Design the lid over the battery opening in the floor of a delivery robot's bay. Depots lift it out to change the battery; otherwise it is part of the floor and carries 200 N of meals or medicines.

Measure from the opening's centre. The opening is 250 mm wide and 290 long, with 10 mm corners. Round it runs a foam gasket 1.5 mm thick, from 1 to 7 mm outside the edge, to be squeezed to 1 mm. Six closed M4 rivet nuts stand in the floor at x ±138 and y −130, 0 and 130; their 9 mm heads are 1 mm high. The bay's walls are at x ±219.

Food gets spilt here, and the floor is wiped with disinfectant every day. We build 300 robots a year.

A flat lid is easiest to wipe, so it has no folds or handle. It is laser-cut from 1.9 mm stainless 304 and passivated, for the sake of the disinfectant. The laser leaves the edges sharp where hands wipe every day, so they are broken by 0.3 mm all round, above and below, before passivating.

The lid stands on two rows of nuts 276 mm apart, with one more nut at the middle of each short end. Treated as a beam between the rows, without the help of the foam or the end nuts, it sags 5 × 200 N × (276 mm)³ / (384 × 193,000 MPa × 191 mm⁴) = 1.5 mm under the 200 N. The stress is only 34 MPa, so it springs back. Sheet of 1.2 mm would sag about four times as much and could open the gasket.

The lid laps the opening by 22 mm all round, making it 294 x 334 mm. That covers the gasket and leaves 9 mm from each screw to the nearest edge. The corners are 32 mm, concentric with the opening's. The eight holes are 5 mm for M4, because rivet nuts never sit quite true. The nuts' heads are as high as the squeezed foam, so the screws pull the lid onto metal and cannot crush the seal.

The floor's six nuts alone would leave the short sides without a screw for 276 mm. Even soft foam, pushing with 0.1 N per mm, would bow a 100 mm strip of the lid up by 5 × 0.1 × 276⁴ / (384 × 193,000 × 57) = 0.7 mm if it never slackened, so it would lose most of its 0.5 mm squeeze there. The lid therefore has two more holes, at x 0, y ±158, and the floor's designer is asked for another closed M4 rivet nut under each. That halves the span and cuts the bow to a sixteenth, 0.04 mm.

Outside the gasket the lap leaves a slot 1 mm high and 15 mm deep, where spilt food would run in and no cloth reaches. A fillet of neutral-cure silicone along the lid's edge closes it. Depots slit the fillet to prise the lid up, renew it afterwards, and leave it a day to cure before the floor is wiped.

The part in CadQuery (millimetres):

```python
"""Floor plate. The opening's centre lies at x = 0, y = 10; the lid's underside is at z = 0."""

import cadquery as cq

GAUGE_14 = 1.9
WELL_W, WELL_L, WELL_Y, LID_LAP, LID_NUT_X, LID_NUT_PITCH = 250, 290, 10, 22, 138, 130  # the battery lifts out through the bay's floor
LID_HOLE = 5
LID_END_NUT_Y = 158  # one more nut at the middle of each short side, from the opening's centre
LID_EDGE = 0.3  # breaks the edges that the laser leaves sharp
SIDES = (-1, 1)

LID_NUTS = [(side * LID_NUT_X, WELL_Y + k * LID_NUT_PITCH) for side in SIDES for k in (-1, 0, 1)]
LID_NUTS += [(0, WELL_Y + side * LID_END_NUT_Y) for side in SIDES]

lid = (
    cq.Workplane("XY")
    .center(0, WELL_Y)
    .box(WELL_W + 2 * LID_LAP, WELL_L + 2 * LID_LAP, GAUGE_14, centered=(True, True, False))
    .edges("|Z")
    .fillet(10 + LID_LAP)
    .faces("|Z")
    .edges()
    .chamfer(LID_EDGE)
    .faces(">Z")
    .workplane(origin=(0, 0, 0))
    .pushPoints(LID_NUTS)
    .hole(LID_HOLE)
)

result = lid
```
